The owner empties a robot vacuum's PP dust bin by hand, and this closes it. Datum: the bin's rim plane; x runs rearward, and y = 0 is the bin's middle.

The bin's outline has corners at (-20, ±41.5), (31, ±41.5) and (79, ±18), rounded by 9 mm, with walls of 1.2 mm inside that line. On the inner wall, 1.2 mm below the rim, are three beads 0.24 mm high and 16 mm long: at x = 8 on both sides, and at the middle of the rear. The legs of a filter frame come up to the rim plane at x = -6 and 14, between y = 37.5 and 38.9 on both sides, and have to be kept down.

The robot's own top lid lies 1.3 mm above the rim. A foam seal under the bin pushes it up with 5 N, and the top lid holds it down through this part. Its shell has a round recess of 8 mm at (53, 31), free for a fingertip's purchase. Air passes below at up to 300 Pa of suction. Dust must not leak out when the bin is carried. 100,000 a year.

Only 1.3 mm is free above the rim, so the plate is 1.2 mm thick and flat. The bin can then rise by only 0.1 mm on its seal before the top lid stops it. Suction of 300 Pa on about 7,100 mm² is 2.1 N, which bends it by some 0.3 mm. That does no harm.

A lip 2.8 mm deep goes inside the bin's wall. It is drawn 0.03 mm larger a side than the bin, to fit without a gap and keep dust in. PP's shrinkage can't be foretold closer than some 0.1 mm a side at this size, so the lip starts small in the tool, and its steel is cut to the last size after the first shots, until the smallest lids fill the widest bins. Both still vary by a few hundredths of a millimetre a side from shot to shot; where that makes the lip tighter, the bin's thin wall gives way. Grooves in it, 0.25 mm deep and 17 mm long, click over the three beads. The lip is about 1.2 mm thick, which leaves the frame's legs 0.2 mm of room; the plate itself holds them down.

A round tab of 6 mm stands out 3.2 mm over the rim at (53, 31), where the shell makes room for it. A finger lifts the lid there.

PP matches the bin and flexes over the beads many times. The tool needs no slides for grooves this shallow, but they don't strip straight out: the lip stands between steel on both sides and can't flex. The core inside the lip has to draw back first; then the lip gives way inward by 0.25 mm as the lid is pushed off.

The part in FreeCAD (millimetres):

```python
"""Bin lid."""

import math
import FreeCAD as App
import Part
from FreeCAD import Vector

DRAFT = 1
PRESS = 0.06  # the lip is this much wider than the bin's inside, half of it on each side
BEAD = 0.24  # as high as a mould strips off
BIN_WALL = 1.2
TRAY_FRONT, TRAY_KNEE, TRAY_REAR, TRAY_HALF, TRAY_TAIL, TRAY_R = -20, 31, 79, 41.5, 18, 9
BIN_BEADS, BIN_BEAD_L, BIN_BEAD_DROP = [(8, -TRAY_HALF, -90), (8, TRAY_HALF, 90), (TRAY_REAR, 0, 0)], 16, 1.2  # x, y, facing
TAB_AT, TAB_D = (53, 31), 6  # opens the bin's lid


def slope(degrees):
    return math.tan(math.radians(degrees))


def peg(d, start, end, lean=DRAFT):
    """A round boss: d across at start, narrowing toward end."""
    height = end - start
    return Part.makeCone(d / 2, d / 2 - height * slope(lean), height, Vector(0, 0, start))


def tray_outline(grow, z):
    """The tray's outline at height z, offset outward by grow."""
    turn = math.degrees(math.atan2(TRAY_HALF - TRAY_TAIL, TRAY_REAR - TRAY_KNEE))
    front = TRAY_FRONT + TRAY_R
    knee = TRAY_KNEE - TRAY_R * slope(turn / 2)
    rear = TRAY_REAR - TRAY_R
    half = TRAY_HALF - TRAY_R
    tail = TRAY_TAIL - TRAY_R * slope((90 - turn) / 2)
    corners = [  # centre x, centre y, start angle, end angle
        (front, -half, 180, 270),
        (knee, -half, 270, 270 + turn),
        (rear, -tail, 270 + turn, 360),
        (rear, tail, 0, 90 - turn),
        (knee, half, 90 - turn, 90),
        (front, half, 90, 180),
    ]
    arcs = [
        Part.Arc(Part.Circle(Vector(x, y, z), Vector(0, 0, 1), TRAY_R + grow), math.radians(a), math.radians(b))
        for x, y, a, b in corners
    ]
    edges = []
    for arc, following in zip(arcs, arcs[1:] + arcs[:1]):
        edges.append(arc.toShape())
        edges.append(Part.LineSegment(arc.EndPoint, following.StartPoint).toShape())
    return Part.Wire(edges)


def raised(grow, start, end, lean=DRAFT):
    """An extrusion of the tray's outline from start, narrowing toward end."""
    inset = abs(end - start) * slope(lean)
    return Part.makeLoft([tray_outline(grow, start), tray_outline(grow - inset, end)], True, True)


def bead(height, length):
    """A ridge along y with 30 degree flanks, that stands out of the face x = 0 toward -x."""
    foot = 0.1 + (height + 0.1) / slope(30)
    profile = [(0.1, -foot), (0.1, foot), (-height, 0.1), (-height, -0.1)]
    points = [Vector(x, -length / 2, z) for x, z in profile]
    return Part.Face(Part.makePolygon(points + points[:1])).extrude(Vector(0, length, 0))


BEAD_PLACES = [
    App.Placement(Vector(x, y, -BIN_BEAD_DROP), App.Rotation(Vector(0, 0, 1), facing))
    * App.Placement(Vector(-BIN_WALL, 0, 0), App.Rotation())
    for x, y, facing in BIN_BEADS
]

lid = raised(-BIN_WALL + PRESS / 2, 0, -2.8)
lid = lid.cut(raised(-2 * BIN_WALL, -2.8, 0))
lid = lid.fuse(raised(0, 0, BIN_WALL)).removeSplitter()
for place in BEAD_PLACES:
    lid = lid.cut(bead(BEAD + 0.01, BIN_BEAD_L + 1).transformed(place.toMatrix()))
lid = lid.fuse(peg(TAB_D, 0, BIN_WALL).translated(Vector(*TAB_AT, 0))).removeSplitter()

result = lid
Part.show(result)
```
